We need something to seat a square glass jar in its steel tray. It must keep glass off steel, catch drips, and lift out for emptying.

Heights count from the top of the tray's floor. The tray is 100.2 square inside and 102 outside, with a bare cut edge at 24.8. Two fixing studs at x = ±28 stand 7.1 high, with washers Ø12.

The jar is 94 ± 1.6 square with 13 mm corner radii, and weighs about 1.2 kg full. Its underside must stand at 10, because the lids and the spinning basket are set to that height. It can be raised only 25 before its lid stops it, and must then slide out sideways. Next to this tray stands another, so stay within 110 square.

Watch-cleaning solvents and hands will both get at it. Yearly need: 1,000.

A tight cup that bends and resists solvent points to moulded NBR. A thousand a year carries one simple two-part mould, parted under the lip.

The inside is 96 square at the floor, so the largest jar, 95.6, still has 0.2 a side. A 1.2 mm chamfer at the mouth leads the glass in. Walls are 1.5 thick with 1° of draft. Outside they grow from 99.0 to 99.6, which fits the tray's 100.2.

The floor is 2 thick, with its top at 10. A square rib, 80 across, 3 wide and 8 high, carries it 0.9 clear of the studs and passes outside their washers.

A 102 square lip covers the tray's cut edge. The rim ends 16.5 above the jar's seat, well inside the 25 of free lift. With the jar out, the cup holds 96 × 96 × 16.5 = 152 ml.

CAD program (build123d, mm):

```python
"""Jar liner. A tight rubber cup: it holds drips and slops, lifts out to be emptied, and leads the jar in with no steel on the glass"""

from build123d import *

THIN = 0.91
SHEET = 1.52
PLINTH_POST = 28
TRAY_W = 102
TRAY_H = PLINTH_POST - SHEET + THIN
LINER_IN, LINER_WALL, LINER_R, LINER_DRAFT, LINER_LEAD = 96, 1.5, 2, 1, 1.2  # takes a jar of 94 +-1.6
LINER_SEAT, LINER_FLOOR, LINER_LIP, LINER_RIB, LINER_RIB_W = 10, 2, 1.5, 80, 3  # a square rib holds the floor clear of the tray's studs
LINER_H = TRAY_H - THIN

under, lip = LINER_SEAT - LINER_FLOOR, LINER_H - LINER_LIP
with BuildPart() as liner:
    with BuildSketch(Plane.XY.offset(under)):
        RectangleRounded(LINER_IN + 2 * LINER_WALL, LINER_IN + 2 * LINER_WALL, LINER_R + LINER_WALL)
    extrude(amount=lip - under, taper=-LINER_DRAFT)
    with BuildSketch(Plane.XY.offset(lip)):
        RectangleRounded(TRAY_W, TRAY_W, 1)
    extrude(amount=LINER_LIP)
    with BuildSketch(Plane.XY.offset(LINER_SEAT)):
        RectangleRounded(LINER_IN, LINER_IN, LINER_R)
    extrude(amount=LINER_H - LINER_SEAT, taper=-LINER_DRAFT, mode=Mode.SUBTRACT)
    chamfer(liner.faces().sort_by(Axis.Z)[-1].inner_wires()[0].edges(), LINER_LEAD)
    with BuildSketch():
        RectangleRounded(LINER_RIB, LINER_RIB, 2 * LINER_RIB_W)
        RectangleRounded(LINER_RIB - 2 * LINER_RIB_W, LINER_RIB - 2 * LINER_RIB_W, LINER_RIB_W, mode=Mode.SUBTRACT)
    extrude(amount=under)

result = liner.part
```
